- Landing leg between the body and one skid of a 30 kg drone; 800 a year.
- Datum: where its axis meets the body's underside; distances run down the axis, which leans 11° outward.
- Socket: bore 20.1 mm from 22 to 62 mm; an M3 bolt crosses it at 44 mm, in the plane of the lean.
- Side bar's clamp: 20 mm bore, 46 mm long, centred at 284 mm.
- Skid: a 20 mm tube whose axis crosses at 519 mm. Its clamp grips the leg's lower end and has two opposed 4 mm pegs at 495 mm, in the same plane as the bolt.
- Heavy landing: 221 N upward at the skid, 99 mm outboard of the datum.
- Mass counts: it is flown all day.

Every neighbour grips a 20 mm round, so a plain drawn tube does the job and only its wall is open. With 1 mm the section modulus is 270 mm³. At the socket's mouth the landing's lever is 87 mm: 221 N x 87 mm / 270 mm³ = 71 MPa, well inside what 6061-T6 bears. The leg weighs about 79 g.

It is 487 mm long, from the socket's shoulder to the skid tube's wall. That leaves only 0.04 mm of play, so the saw may cut it up to 0.5 mm short, but never long. There are only two cross holes: 3.4 mm for the M3 bolt, 22 mm from the top, and 4.2 mm for the pegs, 473 mm from the top. The pegs' hole isn't measured from the lower end, or a short cut would gain no play at the skid. Both lie inside their fittings. The long middle, where the side bar clamps on, stays undrilled.

A saw and a drilling jig make it; the jig keeps both holes in one plane.

The part in build123d (millimetres):

```python
"""Leg. Its upper end is z = 0, 22 mm down the axis from the datum, and it runs toward -z; x lies in the plane of the lean."""

import math
from build123d import *

METRIC = {2.5: (0.45, 2.05, 2.9), 3: (0.5, 2.5, 3.4), 4: (0.7, 3.3, 4.5), 5: (0.8, 4.2, 5.5), 6: (1, 5, 6.6)}
BODY_Z = 524.5
TUBE_WALL = 1
GEAR_D = 20
SPLAY = 11
SOCKET_SEAT = -22
SOCKET_BOLT_Z = -44
SLEEVE_D = 30
SKID_Z, BAR_Z = SLEEVE_D / 2, 246
BUTT = GEAR_D / 2 + 0.5  # wanted from the skid's axis to the leg's end; rounding LEG_L to a whole millimetre leaves 10.04
LEG_L = round((BODY_Z - SKID_Z) / math.cos(math.radians(SPLAY)) + SOCKET_SEAT - BUTT)
PEG_Y = 24
PEG_HOLE = 4.2
SKID_DOWN, BAR_DOWN = ((z - BODY_Z) / math.cos(math.radians(SPLAY)) for z in (SKID_Z, BAR_Z))
DOWN = (Align.CENTER, Align.CENTER, Align.MAX)


def facing(origin, z_dir):
    """A place whose z points along z_dir."""
    return Plane(origin, x_dir=(0, 0, 1) if abs(z_dir[0]) > 0.9 else (1, 0, 0), z_dir=z_dir).location


LEG_HOLES = [(METRIC[3][2], SOCKET_BOLT_Z - SOCKET_SEAT), (PEG_HOLE, round(SKID_DOWN + PEG_Y - SOCKET_SEAT, 1))]
d = GEAR_D
length = LEG_L
holes = LEG_HOLES
align = DOWN

with BuildPart() as piece:
    Cylinder(d / 2, length, align=align)
    Hole(d / 2 - TUBE_WALL)
    for hole, z in holes:
        with Locations(facing((0, 0, z), (1, 0, 0))):
            Cylinder(hole / 2, 2 * d, mode=Mode.SUBTRACT)

result = piece.part
```
